This lower arm of spring tweezers carries the back of a 150 mm wafer, 0.675 mm thick, and stops its rim. Sizes run forward from the tail's end and up from the plane where the tails meet, at rest.

- Tail: laps the other arm for 13 mm, 10.4 mm wide, round-ended, and takes two spot welds.
- Wafer: a flat stops at 121.5, a round rim at 120.5. Its back lies at −6.9 at 120 forward, falling 1.7° towards the front. Touch at most 11 mm of it.
- Opposing jaw: 22.6 mm wide, soles at +2.3, from 121 to 124 forward. Leave it a free way down, but let no wafer run on beneath it.
- Below: a plate 1 mm under the wafer, running 40 mm past its rim.

The hand presses at 56 forward with 10.5 N, at worst 50 N. The wafer bears down with 2.6 N at about 130. The jaw travels 4.4 mm. It meets 300 °C and acetone. We need 6,000 a year.

Heat, solvents and spring travel point to quarter-hard 316L strip, stamped from 1.5 mm and milled thinner on the inner face.

- **Spring:** 0.65 mm thick from 15 to 32 mm forward. Holding a wafer stresses it to (10.5 × 41 − 2.6 × 115) / 0.69 = 191 MPa, against a yield of 515 MPa. The 50 N pinch needs a test.
- **Blade:** 30 mm wide and 0.6 mm thick, to enter the 1 mm gap. Its underside is ground to 0.2 mm at the front. It reaches about 9.5 mm under a round rim.
- **Step:** 1.8 mm up behind the blade, so the arm clears the plate.
- **Stops:** two tabs lanced from the head's sides and bent up, 24.4 mm apart, which gives the other jaw 0.9 mm a side. At 9 mm high they end about 0.3 mm below its soles, less than a wafer's thickness.
- **Wall:** 1.5 mm behind the tabs' faces, because a round rim bulges 1.0 mm between them.

CAD program (FreeCAD, mm):

```python
"""Lower arm.

x runs from the paddle's front edge back to the tail's end at 130, so a place given forward from the tail is 130 - x.
z is up from the plane where the tails meet. The handle is drawn with its outer face up, and turned over at the end.
"""

import math

import FreeCAD as App
import Part
from FreeCAD import Vector

LENGTH = 130
TAIL_W = 10.4
WAIST_W = 9.6
FLARE_W = 25.6
ROOT_X, HEAD_X = 111, 14.2
FLARE = 57  # degrees off the axis, where the neck meets the head
WIDTHS = [(96, 10.4), (80, 11.4), (60, 9.4), (48, 7.8), (34, 7), (27, 7.3), (22, 9.8), (18, 15.8)]  # x, width
SET = 4.5  # degrees outward, from the root to the knee
HEAD_Z = 5.7  # outer face of the head
ROOT_R, KNEE_R = 1.6, 12  # tight enough to stay bent in hard strip
STRIP_T, NECK_X = 1.5, 36  # the strip's thickness is kept from the shoulder to the neck
TAIL_T, JAW_T = 1.1, 0.6
SPRING_T, BLEND_R = 0.65, 4  # leaf spring
LAP_X, SPRING_FROM, SPRING_TO = 117, 115, 98  # end of the welded lap, and both ends of the spring
SHOULDER_X = 89  # 10.5 N at mid-grip holds a wafer level; at 22 N the grips meet here and spare the springs
KNEE_X = ROOT_X - (HEAD_Z - TAIL_T) / math.tan(math.radians(SET))
END_X = LENGTH + 1  # the side profile runs past the tail's round end
THICKNESSES = [(END_X, TAIL_T), (LAP_X, TAIL_T), (SPRING_FROM, SPRING_T), (ROOT_X, SPRING_T), (SPRING_TO, SPRING_T),
               (SHOULDER_X, STRIP_T), (KNEE_X, STRIP_T), (NECK_X, STRIP_T), (HEAD_X, JAW_T)]
GRIP_X, GROOVES, GROOVE_PITCH = 54.5, 40, 1
GROOVE_R, GROOVE_DEPTH = 0.5, 0.15  # round roots
BEVEL_W, BEVEL_DEPTH = 0.9, 0.4
BEND_R, DRAFT, CORNER_R = 0.6, 1, 0.3
PADDLE_W, PADDLE_L, FRONT_R, PADDLE_CORNER_R = 30, 8.5, 75, 1.5
STEP = 1.8  # from the head down to the paddle
WALL_X = 10  # a round rim reaches 1 in between the tabs, and stays clear of the step
TAB_W, TAB_H = 2.8, 9  # stop tabs; they end less than a wafer's thickness below the open soles
LANCE_GAP = 0.1 * JAW_T  # cutting clearance between each tab and the head
EDGE_T, TAPER_L = 0.2, 7  # the paddle's underside is ground to a thin, blunt edge
SPLAY = math.tan(math.radians(1.7))  # the other jaw's soles and the paddle splay at rest, and are parallel once the arms bow under 12 N


def outer_z(x):
    """Height of an arm's outer face."""
    if x > KNEE_X:
        return TAIL_T + (HEAD_Z - TAIL_T) * max(ROOT_X - x, 0) / (ROOT_X - KNEE_X)
    return HEAD_Z


TAB_SPAN = PADDLE_W - 2 * TAB_W
WALL_W = TAB_SPAN - 2 * LANCE_GAP
LEAN = math.tan(math.radians(DRAFT))
INNER_Z = HEAD_Z - JAW_T
PADDLE_Z = -INNER_Z - STEP
EDGE_Z = PADDLE_Z - WALL_X * SPLAY
TAB_Z = EDGE_Z + PADDLE_L * SPLAY
PADDLE_PATH = [(0, EDGE_Z), (WALL_X, PADDLE_Z), (WALL_X + STEP * LEAN, -INNER_Z), (HEAD_X, -INNER_Z)]
TAB_PATH = [(0, EDGE_Z), (PADDLE_L, TAB_Z), (PADDLE_L + TAB_H * LEAN, TAB_Z + TAB_H)]
TAPER = [(x, EDGE_Z - EDGE_T + x * (SPLAY - (JAW_T - EDGE_T) / TAPER_L)) for x in (-1, HEAD_X)]


def slab(corners, width):
    """Side profile extruded to this width, centred on y = 0. corners: x, z and radius of each."""
    points = [Vector(x, -width / 2, z) for x, z, _ in corners]
    turns = []
    for i, (_, _, r) in enumerate(corners):
        p = points[i]
        if r == 0:
            turns.append([p])
            continue
        back = (points[i - 1] - p).normalize()
        ahead = (points[(i + 1) % len(points)] - p).normalize()
        half = back.getAngle(ahead) / 2
        setback = r / math.tan(half)
        middle = p + (back + ahead).normalize() * (r / math.sin(half) - r)
        turns.append([p + back * setback, middle, p + ahead * setback])
    edges = []
    for last, turn in zip(turns[-1:] + turns, turns):
        edges.append(Part.makeLine(last[-1], turn[0]))
        if len(turn) == 3:
            edges.append(Part.Arc(*turn).toShape())
    return Part.Face(Part.Wire(edges)).extrude(Vector(0, width, 0))


def arm_outline():
    """An arm seen from above, from the tail to the head."""
    end_x = LENGTH - TAIL_W / 2
    end = Part.Arc(Vector(end_x, -TAIL_W / 2, 0), Vector(LENGTH, 0, 0), Vector(end_x, TAIL_W / 2, 0)).toShape()
    tail = Part.BSplineCurve()
    tail.interpolate(Points=[Vector(end_x, TAIL_W / 2, 0), Vector(ROOT_X, WAIST_W / 2, 0)],
                     InitialTangent=Vector(-1, 0, 0), FinalTangent=Vector(-1, 0, 0))
    side = Part.BSplineCurve()
    side.interpolate(Points=[Vector(x, w / 2, 0) for x, w in [(ROOT_X, WAIST_W)] + WIDTHS + [(HEAD_X, FLARE_W)]],
                     InitialTangent=Vector(-1, 0, 0),
                     FinalTangent=Vector(-1, math.tan(math.radians(FLARE)), 0))
    head = Part.makeLine(Vector(HEAD_X, FLARE_W / 2, 0), Vector(HEAD_X, -FLARE_W / 2, 0))
    upper = [tail.toShape(), side.toShape()]
    lower = [edge.mirror(Vector(0, 0, 0), Vector(0, 1, 0)) for edge in reversed(upper)]
    return Part.Face(Part.Wire([end] + upper + [head] + lower))


def arm_section(width):
    """An arm seen from the side, from the tail to the head."""
    radii = {END_X: 0, ROOT_X: ROOT_R + SPRING_T, KNEE_X: KNEE_R - STRIP_T, HEAD_X: 0}
    outer = [(x, outer_z(x), r) for x, r in ((END_X, 0), (ROOT_X, ROOT_R), (KNEE_X, KNEE_R), (HEAD_X, 0))]
    inner = [(x, outer_z(x) - t, radii.get(x, BLEND_R)) for x, t in THICKNESSES]
    places = [GRIP_X + i * GROOVE_PITCH for i in range(GROOVES)]
    grooves = [Part.makeCylinder(GROOVE_R, 2 * width, Vector(x, -width, outer_z(x) + GROOVE_R - GROOVE_DEPTH),
                                 Vector(0, 1, 0)) for x in places]
    return slab(outer + inner[::-1], width).cut(grooves)


def jaw_section(path, width):
    """Thin metal bent along a path, on one side of it."""
    points = [Vector(x, 0, z) for x, z in path]
    runs = [(b - a).normalize() for a, b in zip(points, points[1:])]
    normals = [Vector(run.z, 0, -run.x) for run in runs]
    under = [p + (m + n) * (JAW_T / (1 + m.dot(n)))
             for p, m, n in zip(points, normals[:1] + normals, normals + normals[-1:])]
    bends = len(path) - 2
    upper_radii = [0] + [BEND_R, BEND_R + JAW_T][:bends] + [0]
    under_radii = [0] + [BEND_R + JAW_T, BEND_R][:bends] + [0]
    corners = [(p.x, p.z, r) for p, r in zip(points, upper_radii)]
    corners += [(p.x, p.z, r) for p, r in zip(under, under_radii)][::-1]
    return slab(corners, width)


def handle(width):
    """Tail, spring, grip and neck, the same on both arms, flaring to a head of this width."""
    blank = arm_outline().translated(Vector(0, 0, -HEAD_Z)).extrude(Vector(0, 0, 3 * HEAD_Z))
    # The outer edges are bevelled; the bevel is deepest at the knee, and runs out at the root and in the neck.
    crest = [(x, outer_z(x) + rise + BEVEL_DEPTH / 20, r)
             for x, rise, r in ((ROOT_X, BEVEL_DEPTH, 0), (KNEE_X, 0, KNEE_R), (NECK_X, BEVEL_DEPTH, 0))]
    arm = blank.common(slab(crest + [(NECK_X, 0, 0), (ROOT_X, 0, 0)], 2 * width))
    for side in (1, -1):
        rim = [e for e in arm.Edges if all(v.Z > TAIL_T and v.Y * side > 0 for v in e.Vertexes)]
        # makeChamfer measures its first size on the first face of the edge: the arm's side, or its top
        first = arm.ancestorsOfType(rim[0], Part.Face)[0]
        if first.BoundBox.ZMin < TAIL_T:
            arm = arm.makeChamfer(BEVEL_DEPTH, BEVEL_W, rim)
        else:
            arm = arm.makeChamfer(BEVEL_W, BEVEL_DEPTH, rim)
    middle = Part.makeBox(ROOT_X - NECK_X, 2 * width, 5 * HEAD_Z, Vector(NECK_X, -width, -2 * HEAD_Z))
    arm = arm.fuse(blank.cut(middle).Solids)
    return arm.common(arm_section(width))


# Paddle; two stop tabs are lanced from the head's sides, and stand ahead of the step's wall.
arm = jaw_section(TAB_PATH, PADDLE_W)
arm = arm.cut(Part.makeBox(HEAD_X, TAB_SPAN, 2 * TAB_H, Vector(PADDLE_L - BEND_R, -TAB_SPAN / 2, -TAB_H)))
tab_corners = [e for e in arm.Edges if e.CenterOfMass.z > TAB_Z + TAB_H - JAW_T and e.Length < 2 * JAW_T]
arm = arm.makeFillet(CORNER_R, tab_corners)
arm = arm.fuse(jaw_section(PADDLE_PATH, WALL_W)).removeSplitter()

# Convex front edge, rounded corners and taper
front = Part.makeCylinder(FRONT_R, 2 * TAB_H, Vector(FRONT_R, 0, -TAB_H))
front = front.common(Part.makeBox(FRONT_R, PADDLE_W, 2 * TAB_H, Vector(-FRONT_R / 2, -PADDLE_W / 2, -TAB_H)))
front_corners = [e for e in front.Edges if abs(e.CenterOfMass.z) < 1 and e.CenterOfMass.x < HEAD_X]
front = front.makeFillet(PADDLE_CORNER_R, front_corners)
arm = arm.common(front)
ground = [(x, z, 0) for x, z in TAPER] + [(x, -2 * TAB_H, 0) for x, _ in reversed(TAPER)]
arm = arm.cut(slab(ground, 2 * PADDLE_W))

grip = handle(WALL_W).rotated(Vector(0, 0, 0), Vector(1, 0, 0), 180)  # grooves underneath
result = arm.fuse(grip).removeSplitter()
Part.show(result)
```
